The pilot of a racing quadcopter steers by a small forward-looking board camera. This part holds that camera upright in the nose, between the body plate and the deck above it.

Sizes are from the camera's optical axis, midway between the plates:
- Plate faces: 17.5 mm above and below, 35 mm apart within 0.04 mm. The plates are 1.5 mm thick and screwed down on posts of their own.
- Each plate has two round-ended slots, 9.2 × 1.8 mm overall, centred 9.1 mm to either side.
- Camera: a 32 mm square board, M2 holes on a 28 mm square, with a lens mount up to 18 mm square that passes forward.
- Width: 40 mm at most.

It must not rattle, since any play shows in the picture. 5,000 a year.

The plates already have slots and are screwed down anyway, so the holder can be one flat piece with tabs and no fasteners to the frame. It is routed from 1.5 mm phenolic laminate, which fits the 1.8 mm slots.

Rattle is the main problem, and two fits deal with it. Upright, the shoulders are 35.09 mm apart. With the plates 35 mm apart within 0.04, a holder cut true is nipped by 0.05 mm at least. Sideways, the four tabs are 8.3 mm wide, so their square corners reach the slots' round ends and centre the holder within about 0.05 mm both ways. Sheet over 1.55 mm thick binds at those corners, and 1.5 mm stock can be thicker, so the tabs' width must be set to each batch: 8.1 mm for 1.6 mm sheet. The tabs have 0.4 mm chamfers to find the slots, and end flush with the plates.

Routed inner corners are round, so a 0.8 mm radius relief beside each tab lets the shoulders seat. The 28 × 20 mm window clears the lens mount. Four 2.2 mm holes take the board, inside a body 36 mm wide.

CAD program (CadQuery, mm):

```python
"""Lens holder, drawn lying flat. The origin is on the optical axis, in the rear face; Y points up in the frame and Z forward."""

import cadquery as cq

PLATE_T = 1.5
CORNER_R = 1.2
M2_CLEAR = 2.2
RELIEF_R = 0.8  # lets a square edge into a routed corner
POST_H = 35
HOLDER_W = 36
HOLDER_NIP = 0.09  # its shoulders stand taller than the posts, so that the deck screws clamp it
HOLDER_H = POST_H + HOLDER_NIP
HOLDER_WINDOW = (28, 20, 3)  # width, height and corner radius
TAB_X, TAB_W, TAB_LEAD = 9.1, 8.3, 0.4  # the tabs' corners reach the slots' round ends, which centre them both ways
BOARD_CAMERA_PITCH = 28  # 32 mm board camera with M2 screws

shoulder = HOLDER_H / 2
tab_top = shoulder + PLATE_T
tab_in, tab_out = TAB_X - TAB_W / 2, TAB_X + TAB_W / 2
window_w, window_h, window_r = HOLDER_WINDOW
window = cq.Sketch().rect(window_w, window_h).vertices().fillet(window_r)

# The upper right quarter, with its tab between two reliefs
quarter = (
    cq.Workplane("XY")
    .lineTo(0, shoulder)
    .lineTo(tab_in - 2 * RELIEF_R, shoulder)
    .threePointArc((tab_in - RELIEF_R, shoulder - RELIEF_R), (tab_in, shoulder))
    .lineTo(tab_in, tab_top - TAB_LEAD)
    .lineTo(tab_in + TAB_LEAD, tab_top)
    .lineTo(tab_out - TAB_LEAD, tab_top)
    .lineTo(tab_out, tab_top - TAB_LEAD)
    .lineTo(tab_out, shoulder)
    .threePointArc((tab_out + RELIEF_R, shoulder - RELIEF_R), (tab_out + 2 * RELIEF_R, shoulder))
    .lineTo(HOLDER_W / 2 - CORNER_R, shoulder)
    .radiusArc((HOLDER_W / 2, shoulder - CORNER_R), CORNER_R)
    .lineTo(HOLDER_W / 2, 0)
    .close()
    .extrude(PLATE_T)
)

holder = (
    quarter.mirror("YZ", union=True)
    .mirror("XZ", union=True)
    .placeSketch(window)
    .cutThruAll()
    .rarray(BOARD_CAMERA_PITCH, BOARD_CAMERA_PITCH, 2, 2)
    .circle(M2_CLEAR / 2)
    .cutThruAll()
)

result = holder
```
